Design the moving half of a drone's arm hinge, for the arms that fold clockwise seen from above. Datum is the arm's axis where it crosses the hinge line; look outboard. A vertical 6 mm pin stands 17 mm to the right. The fixed block's flanges are 26.2 mm apart and 49 mm wide, and end 7.5 mm outboard, rounded about the pin. Its end wall lies 8 mm inboard; a window through it, as high as the fork and open behind, runs from 17 mm left to 14.5 mm right of the axis. A 5.9 mm spring plunger comes up from below, 14 mm to the left, to 7.5 mm under the axis. It must lock the arm open and at 60° folded, snapping in by itself, and stay supported between. The arm tube, 28 x 0.8 mm, ends 12 mm outboard, with a horizontal 3 mm pin hole 16.5 mm outboard; it must not turn or rattle. Three cables pass through. The rotor, 318 mm out, lifts with 35 N, so the hinge sees 11 N m. Yearly need: 200.

The 11 N m goes into the flanges, so the yoke fills the fork: 26 mm high, with 0.1 mm clearance on each face. It is milled from 7075 in one piece with the tube's sleeve.

The sleeve is 32 mm across and takes 35 mm of tube. A cross pin keys the tube so the rotor stands upright. A 2 mm slit with two M3 screws closes the sleeve and removes the play. A 22 mm bore lets the cables through.

For the lock, a 6 mm hole in the yoke's underside holds the arm open. From there a 4 mm thick track curves round the pivot at 24 to 32 mm radius, over the plunger's 31 mm path. It keeps the plunger pressed down while the arm swings, until it springs into a notch at 60°. The yoke's back stops the arm open, and a heel at 60° to it stops it folded.

The part in CadQuery (millimetres):

```python
"""Arm socket CW."""

import math
import cadquery as cq

FOLD_ANGLE = 60
M3_HOLE = 3.4
LEAD_IN = 0.4
TUBE_D = 28
SLEEVE_D = 32
TUBE_FIT = 0.15  # drawn tube strays 0.08, and both faces are anodised
KEY_PIN_D = 3
HINGE_SIDE = 17
LOCK_SIDE = 14
HINGE_PIN_D = 6
LUG_R = 7.5
BLOCK_HALF = HINGE_SIDE + LUG_R
YOKE_R = 8
YOKE_HALF_H = 13
YOKE_FRONT = 9
HEEL = 7
LOCK_R = HINGE_SIDE + LOCK_SIDE
TRACK_R, TRACK_T, TRACK_END, TRACK_CORNER = (LOCK_R - 7, LOCK_R + 1), 4, FOLD_ANGLE + 13, 2.2
LOCK_HOLE_DEPTH, LOCK_CORE_DEPTH = 6.5, 7.2  # reamed, and drilled
SOCKET_END, SOCKET_FLOOR, SOCKET_WAY_D, SOCKET_PIN_X = 47, 12, 22, 16.5
EAR_HALF, EAR_BOTTOM, EAR_SCREW_Z, EAR_SCREW_X, EAR_SEAT, EAR_SEAT_D = 5, -22.5, -18.2, (28, 41), 4.5, 6.2
SLIT_W, SLIT_START = 2, 19


def drilled(d, depth, mouth, way):
    """A hole from its mouth, going the given way."""
    return cq.Solid.makeCylinder(d / 2, depth, cq.Vector(*mouth), cq.Vector(*way))


def lead_in(d, mouth, way, size=LEAD_IN):
    """A 45 degree chamfer on the mouth of a hole."""
    return cq.Solid.makeCone(d / 2 + size, d / 2, size, cq.Vector(*mouth), cq.Vector(*way))


def rounded(corners, height):
    """A polygon of (x, y, corner radius), raised from the yoke's underside."""
    body = (
        cq.Workplane("XY", origin=(0, 0, -YOKE_HALF_H))
        .polyline([c[:2] for c in corners])
        .close()
        .extrude(height)
    )
    for x, y, r in corners:
        if r:
            middle = (x, y, height / 2 - YOKE_HALF_H)
            body = body.edges("|Z").edges(cq.selectors.NearestToPointSelector(middle)).fillet(r)
    return body


def tan(angle):
    return math.tan(math.radians(angle))


def polar(r, angle):
    return r * math.cos(math.radians(angle)), r * math.sin(math.radians(angle))


def on_track(r, angle):
    """Where the plunger's path lies on the yoke, with the arm folded by an angle."""
    return polar(r, -90 - angle)[0], HINGE_SIDE + polar(r, -90 - angle)[1]


def keeled_sleeve(half, bottom):
    """The sleeve, drawn out below to a flat."""
    r = SLEEVE_D / 2
    touch = polar(r, math.degrees(math.atan2(bottom, half) + math.acos(r / math.hypot(half, bottom))))
    return (
        cq.Workplane("YZ", origin=(YOKE_FRONT, 0, 0))
        .moveTo(*touch)
        .threePointArc((0, r), (-touch[0], touch[1]))
        .lineTo(-half, bottom)
        .lineTo(half, bottom)
        .close()
        .extrude(SOCKET_END - YOKE_FRONT)
    )


def make_arm_socket_ccw():
    """For the arms that fold anticlockwise from above."""
    # the heel lies at the fold angle to the yoke's back, and stops the folded arm
    corner = (-YOKE_R, HINGE_SIDE + YOKE_R * tan(FOLD_ANGLE / 2))
    reach, r = YOKE_R * tan(FOLD_ANGLE / 2) + HEEL, SLEEVE_D / 2
    heel = (corner[0] + polar(reach, 90 - FOLD_ANGLE)[0], corner[1] + polar(reach, 90 - FOLD_ANGLE)[1])
    outline = [
        (*corner, YOKE_R),
        (*heel, 1),
        (YOKE_FRONT, r + 1, 0),
        (YOKE_FRONT, -r - 1, 0),
        (-2, 0.5 - BLOCK_HALF, 4),
        (-YOKE_R, 0.5 - BLOCK_HALF, 1),
    ]
    inner_root, outer_root = [
        (-YOKE_R, HINGE_SIDE - math.sqrt(radius ** 2 - YOKE_R ** 2))
        for radius in (TRACK_R[0], TRACK_R[1] + TRACK_CORNER)
    ]

    underside = cq.Workplane("XY", origin=(0, 0, -YOKE_HALF_H))
    notch = (
        underside.moveTo(*on_track(LOCK_R + 5, FOLD_ANGLE))
        .slot2D(10 + HINGE_PIN_D + 0.1, HINGE_PIN_D + 0.1, 90 - FOLD_ANGLE)
        .extrude(TRACK_T)
    )
    track = (
        underside.moveTo(*on_track(TRACK_R[0], 0))
        .lineTo(*on_track(TRACK_R[1], 0))
        .threePointArc(on_track(TRACK_R[1], TRACK_END / 2), on_track(TRACK_R[1], TRACK_END))
        .lineTo(*on_track(TRACK_R[0], TRACK_END))
        .threePointArc(on_track(TRACK_R[0], TRACK_END / 2), on_track(TRACK_R[0], 0))
        .close()
        .extrude(TRACK_T)
        .cut(notch)
        .union(rounded(outline, TRACK_T))
        .edges("|Z")
        .edges(cq.selectors.NearestToPointSelector((*inner_root, TRACK_T / 2 - YOKE_HALF_H)))
        .fillet(TRACK_CORNER)
    )

    part = rounded(outline, 2 * YOKE_HALF_H).union(track)
    up, down, back, across = (0, 0, 1), (0, 0, -1), (-1, 0, 0), (0, 1, 0)

    # relief for the cutter
    part = part.cut(drilled(2 * TRACK_CORNER, TRACK_T + 0.3, (*outer_root, -YOKE_HALF_H), up))

    # sleeve with its clamping ear
    mouth = (SOCKET_END, 0, 0)
    part = (
        part.union(keeled_sleeve(EAR_HALF, EAR_BOTTOM))
        .cut(drilled(TUBE_D + TUBE_FIT, SOCKET_END - SOCKET_FLOOR, mouth, back))
        .cut(lead_in(TUBE_D + TUBE_FIT, mouth, back))
        .cut(drilled(SOCKET_WAY_D, SOCKET_END + YOKE_R + 1, mouth, back))
    )
    slit = (
        cq.Workplane("XY", origin=(SOCKET_END, 0, -TUBE_D / 2 + 1))
        .slot2D(2 * (SOCKET_END - SLIT_START), SLIT_W)
        .extrude(-12)
    )
    # the slot is centred on the socket's end, so its round end must start at SLIT_START
    part = part.cut(slit)
    for x in EAR_SCREW_X:
        mouth = (x, -r, EAR_SCREW_Z)
        part = (
            part.cut(drilled(EAR_SEAT_D, r - EAR_SEAT, mouth, across))
            .cut(drilled(M3_HOLE, r, mouth, across))
            .cut(drilled(3, 2 * r, mouth, across))
        )
    part = part.cut(drilled(KEY_PIN_D, 2 * r + 2, (SOCKET_PIN_X, -r - 1, 0), across))

    hinge_top, hinge_bottom = (0, HINGE_SIDE, YOKE_HALF_H), (0, HINGE_SIDE, -YOKE_HALF_H)
    part = (
        part.cut(drilled(HINGE_PIN_D, 2 * YOKE_HALF_H, hinge_bottom, up))
        .cut(lead_in(HINGE_PIN_D, hinge_bottom, up))
        .cut(lead_in(HINGE_PIN_D, hinge_top, down))
    )

    lock = (0, -LOCK_SIDE, -YOKE_HALF_H)
    return (
        part.cut(drilled(HINGE_PIN_D, LOCK_HOLE_DEPTH, lock, up))
        .cut(drilled(HINGE_PIN_D - 0.2, LOCK_CORE_DEPTH, lock, up))
        .cut(lead_in(HINGE_PIN_D, lock, up))
    )


socket = make_arm_socket_ccw()

result = socket.mirror("XZ")
```
